Helium leaves a cryocooler's motor case through this fitting and goes on into a self-sealing hose coupling. The case wall is 14 mm thick, tapped M14×1.5 right through; a recess in its outer face, 19.4 mm across and 1.5 mm deep, holds a 15×2 O-ring. The coupling has an M14×1.5 thread 15 mm deep, its own seal, an 8 mm bore, a hexagon for a spanner and a length of 44 mm. An electrical socket 25 mm across stands 19 mm high on the same wall, 39 mm to the side, and the coupling has to be tightened past it. The gas is at 7 bar, 26 in a fault, and a hose can pull sideways with 200 N. One per pump, 400 a year.

The body is 28 mm long, which starts the coupling 9 mm beyond the top of the socket, so a spanner can swing. It is 24 mm across and covers the O-ring recess with about 2 mm of metal to seat on. Two flats, 21 mm apart and 12 mm long, let a fitter hold it while the coupling is turned.

The 8 mm bore carries on the coupling's own. One stud is 14 mm long to fill the case wall, the other 12 mm for the coupling.

The hose's 200 N at the coupling's far end, 72 mm out, bends the inner stud with 14.4 Nm. At its thread relief, 11.75 mm outside and 8 mm inside, that is 115 MPa even if the shoulder took nothing. 304 yields near 205, so it serves, and it needs no plating. The piece is turned and threaded from bar, and the flats are milled.

CAD program (FreeCAD, mm):

```python
"""Return nipple."""

import FreeCAD as App
import Part
from FreeCAD import Vector

EDGE = 0.5
PITCH = {3: 0.5, 4: 0.7, 5: 0.8, 6: 1, 10: 1, 14: 1.5, 16: 1, 20: 1.5, 34: 1.5}
END_FLOOR = 14
GAS_M = 14
GAS_THREAD = 12
GAS_BORE = 8
NIPPLE_D, NIPPLE_L, NIPPLE_AF, NIPPLE_FLAT = 24, 28, 21, 12
UP = Vector(0, 0, 1)


def disc(d, z0, z1):
    return Part.makeCylinder(d / 2, abs(z1 - z0), Vector(0, 0, min(z0, z1)))


def stud(m, root, tip):
    """A male thread with a relief at its shoulder and a chamfer at its tip."""
    step = PITCH[m] if tip > root else -PITCH[m]
    relief = disc(m - 1.5 * PITCH[m], root, root + 2 * step)
    thread = disc(m, root + 2 * step, tip - 0.75 * step)
    end = Part.makeCone(m / 2, m / 2 - 0.75 * PITCH[m], 0.75 * PITCH[m],
                        Vector(0, 0, tip - 0.75 * step), UP * step)
    return relief.multiFuse([thread, end])


body = disc(NIPPLE_D, 0, NIPPLE_L)
body = body.makeChamfer(EDGE, [e for e in body.Edges if isinstance(e.Curve, Part.Circle)])

p = body.multiFuse([
    stud(GAS_M, 0, -END_FLOOR),
    stud(GAS_M, NIPPLE_L, NIPPLE_L + GAS_THREAD),
]).removeSplitter()
p = p.cut(disc(GAS_BORE, -END_FLOOR, NIPPLE_L + GAS_THREAD))

for x in (NIPPLE_AF / 2, -NIPPLE_AF / 2 - NIPPLE_D):
    p = p.cut(Part.makeBox(NIPPLE_D, NIPPLE_D, NIPPLE_FLAT,
                           Vector(x, -NIPPLE_D / 2, (NIPPLE_L - NIPPLE_FLAT) / 2)))

result = p.removeSplitter()
Part.show(result)
```
